A removable front panel closes the base of our machine. It stands on a rail near the floor and is lifted off two pins for service. We need that rail.

Two 25 mm square tubes of stainless 304, with centres 413 mm apart, run forward from the frame and end at its rear face. Side panels lie against the frame, 438 mm apart. A flat floor panel lies directly underneath.

The heel is 12.3 mm deep and rests on top, its front edge level with the rail's front face. Two pins, 4 mm in diameter and 32 long, must stand upright 170 mm either side of the middle, 5.5 behind that face, and project 7 mm into the heel.

The panel weighs about 3 kg; allow a 200 N knock from a shoe at mid-length. Mopping water gets here. Quantity: 150 a year.

The rail holds a panel's heel and two upright pins. I use 25 × 25 × 2 square tube of stainless 304, sawn to 438 mm: it welds to the two tubes behind it, fills the width between the side panels, and gives the 12.3 mm heel a flat seat.

A 200 N knock at the middle gives 200 × 413 / 4 / 1,230 mm³ = 17 MPa.

Each pin passes through both walls in 4.1 mm holes. Held at two places across the height of the tube, it stays upright; in a single 2 mm wall it could lean, and the panel would no longer drop onto it. A 32 mm pin in a 25 mm tube leaves the required 7 mm above, with its lower end flush. It is welded there, clear of the heel's seat, and the weld is ground flush, because the floor panel lies against it.

The ends stay open behind the side panels, so the tube needs no vent for welding.

The part in CadQuery (millimetres):

```python
"""Toe rail. The heel pins pass through it, and are welded underneath.

The origin is the centre of the tube: the front face lies at y = -12.5, the top at z = 12.5.
"""

import cadquery as cq

SIDES = (-1, 1)
TUBE, TUBE_WALL, TUBE_R = 25, 2, 3
FRAME_W = 438
HEEL_X = 170
HEEL_Y = 5.5
HEEL_PIN_HOLE = 4.1


def square_bar(size, radius, length):
    return cq.Workplane("YZ").rect(size, size).extrude(length / 2, both=True).edges("|X").fillet(radius)


def square_tube(length):
    bore = square_bar(TUBE - 2 * TUBE_WALL, TUBE_R - TUBE_WALL, length)
    return square_bar(TUBE, TUBE_R, length).cut(bore)


rail = (
    square_tube(FRAME_W)
    .copyWorkplane(cq.Workplane("XY", origin=(0, 0, TUBE / 2)))
    .pushPoints([(s * HEEL_X, HEEL_Y - TUBE / 2) for s in SIDES])
    .hole(HEEL_PIN_HOLE)
)

result = rail
```
